This cover keeps glue drips off the belt and rails of a sliding table. The table's carriage wraps round it and runs along it between two pairs of stops. x starts at the middle of the first end plate, and z = 0 is the end plates' top.

- End plates 6 mm thick stand at x = 0 and 746, each with M3 threads at y = ±30.
- Stops with their tops at z = 0 also support it, at x = 148 to 169 and 651 to 672.
- The carriage's plate passes at z = -1, its side walls at y = ±47, and the table's underside at z = 11. Nothing may rub.
- Drips must not run off sideways into the open slots beside it.
- It is wiped with solvent and sometimes leaned on with a finger.
- 240 a year.

Only 1 mm separates the cover from the carriage plate below, and the free span between the stops is 482 mm. A flat 2 mm steel strip would sag 0.77 mm under its own weight. With both edges turned up to 9 mm it sags 0.08 mm, and 10 N from a finger adds 0.17 mm.

The same edges make a shallow tray that holds drips. They leave 2 mm to the table, and at 91 mm outside width, 1.5 mm to each carriage wall.

I use DC01, laser-cut, bent twice and powder coated, so that it can be wiped clean. It is 754 mm long and overhangs each end plate by 1 mm. Four 3.8 mm holes give M3 screws some play for errors over that length. The screw heads lie between the edges, below the table.

The model, in build123d:

```python
"""Y cover. Here the middle of the first end plate is at x = -47, not 0; z = 0 is the end plates' top."""

from build123d import *

LOOSE_M3 = 3.8  # in long covers
END_PLATE = 6
Y_ENDS = (-44, 696)
Y_COVER_SHEET, Y_COVER_HIGH, Y_COVER_LAP = 2, 9, END_PLATE + 1
Y_COVER_SCREWS = (-30, 30)
SADDLE_EARS = (47, 54)
WAYS = {"+X": (1, 0, 0), "-X": (-1, 0, 0), "+Y": (0, 1, 0), "-Y": (0, -1, 0), "+Z": (0, 0, 1), "-Z": (0, 0, -1)}
DOWN = (Align.CENTER, Align.CENTER, Align.MAX)
CUT = Mode.SUBTRACT


def on(face, level, spot=(0, 0)):
    """A place on the face that looks that way, z pointing out of it; spot holds the other two coordinates."""
    axis, point = "XYZ".index(face[1]), list(spot)
    point.insert(axis, level)
    return Location(Plane(tuple(point), x_dir=WAYS["+X" if axis else "+Y"], z_dir=WAYS[face]))


def drilled(face, level, spots, d, depth):
    with Locations(*[on(face, level, spot) for spot in spots]):
        Cylinder(d / 2, depth, align=DOWN, mode=CUT)


def beside(line, distance):
    """The open line moved to its left."""
    points = [Vector(*p) for p in line]
    normals = [(b - a).normalized().rotate(Axis.Z, 90) for a, b in zip(points, points[1:])]
    pairs = zip([normals[0], *normals], [*normals, normals[-1]])
    return [tuple(p + (a + b) * (distance / (1 + a.dot(b))))[:2] for p, (a, b) in zip(points, pairs)]


def filleted(plane, corners, radii):
    """A polygon on a plane; radii: {corner: radius}."""
    with BuildSketch(plane) as outline:
        Polygon(*corners, align=None)
        for corner, radius in radii.items():
            fillet(outline.vertices().sort_by_distance((*corner, 0))[0], radius)
    return outline.sketch


def folded(plane, line, thick, length, radius=None):
    """Sheet that lies left of a line and is bent at its corners, as long to either side of the plane."""
    other, radius, radii = beside(line, thick), radius or thick, {}
    for a, b, c, d in zip(line, line[1:], line[2:], other[1:]):
        left = (b[0] - a[0]) * (c[1] - b[1]) > (b[1] - a[1]) * (c[0] - b[0])
        radii[b], radii[d] = (radius + thick, radius) if left else (radius, radius + thick)
    extrude(filleted(plane, [*line, *other[::-1]], radii), length / 2, both=True)


def channel(wide, high):
    return [(-wide / 2, high), (-wide / 2, 0), (wide / 2, 0), (wide / 2, high)]


def end_middles(ends):
    return ends[0] - END_PLATE / 2, ends[1] + END_PLATE / 2


with BuildPart() as piece:
    folded(Plane.YZ.offset(sum(Y_ENDS) / 2), channel(2 * SADDLE_EARS[0] - 3, Y_COVER_HIGH), Y_COVER_SHEET, Y_ENDS[1] - Y_ENDS[0] + 2 * Y_COVER_LAP)
    drilled("-Z", 0, [(x, y) for x in end_middles(Y_ENDS) for y in Y_COVER_SCREWS], LOOSE_M3, Y_COVER_SHEET)

result = piece.part
```
